Each fixed rear wheel of an indoor tractor, 178 mm in diameter, turns on a 25 mm pin held between two of these supports; a year's production takes 240. From the wheel's axis, the underside of a 6 mm shelf lies 107 above, with slots 40.2 long, and 0.2 wider than the support is thick, centred 200 ahead and 20 behind. A tail wall's face stands 100 behind, and another wall's 270 ahead. A keeper that locks the pin is fixed to the support's face by two M8 screws, 44 apart and 23.5 above the axis. The ground is 89 below the axis, and 40 of that must stay clear. A wheel carries 1.9 kN, and in a turn the floor also pushes it sideways with 0.9 kN.

Sideways force decides the thickness. If one support takes all 0.9 kN at the pin, 107 mm under the shelf, it bends with about 100 Nm. The plate is 370 long where it meets the shelf, so at 10 mm thick it sees 16 MPa. The pin presses on its hole with less than 10 MPa.

I cut it from 10 mm S235 and weld it to the shelf and the tail wall. Two tabs on the top edge enter the shelf's slots and end flush with its upper face, so they set the position before welding.

The pin's hole is drilled and reamed after welding, in line through both supports of a wheel. The lower edge stays 50 mm above the ground, with 26.5 mm of metal under the hole, and slopes up toward the front. Every piece has the keeper's two M8 threads, so one shape serves all four places.

CAD program (CadQuery, mm):

```python
"""Wheel cheek, one of the wheel's two supports. x runs back from the tractor's front and y up from the ground; the wheel's axis is at (1380, 89)."""

import cadquery as cq

side_thick = 6
wall_thick = 8
shelf_z = 196
rear_wall_y = 1102
tail_y = 1480
rear_bearing = (25, 52, 15)
rear_y = 1380
rear_d = 178
rear_cheek_thick = 10
rear_cheek_low = 50
cheek_tab_y = (1180, 1400)
cheek_tab = 40
keeper_size, keeper_pitch, keeper_bite = (70, 30, 6), 44, 4
rear_z = rear_d / 2
keeper_z = rear_z + rear_bearing[0] / 2 - keeper_bite + keeper_size[1] / 2
keeper_screws = [(rear_y - keeper_pitch / 2, keeper_z), (rear_y + keeper_pitch / 2, keeper_z)]

cheek = (
    cq.Workplane("XY")
    .polyline([(rear_wall_y + wall_thick, 130), (rear_y - 70, rear_cheek_low), (tail_y, rear_cheek_low), (tail_y, shelf_z), (rear_wall_y + wall_thick, shelf_z)])
    .close()
    .extrude(rear_cheek_thick)
    .edges(cq.selectors.NearestToPointSelector((rear_y - 70, rear_cheek_low, rear_cheek_thick / 2)))
    .fillet(60)
    .pushPoints([(y, shelf_z) for y in cheek_tab_y])
    .rect(cheek_tab, 2 * side_thick)
    .extrude(rear_cheek_thick)
    .pushPoints([(rear_y, rear_z)])
    .circle(rear_bearing[0] / 2)
    .cutBlind(rear_cheek_thick)
    .pushPoints(keeper_screws)
    .circle(8 / 2)
    .cutBlind(rear_cheek_thick)
)

result = cheek
```
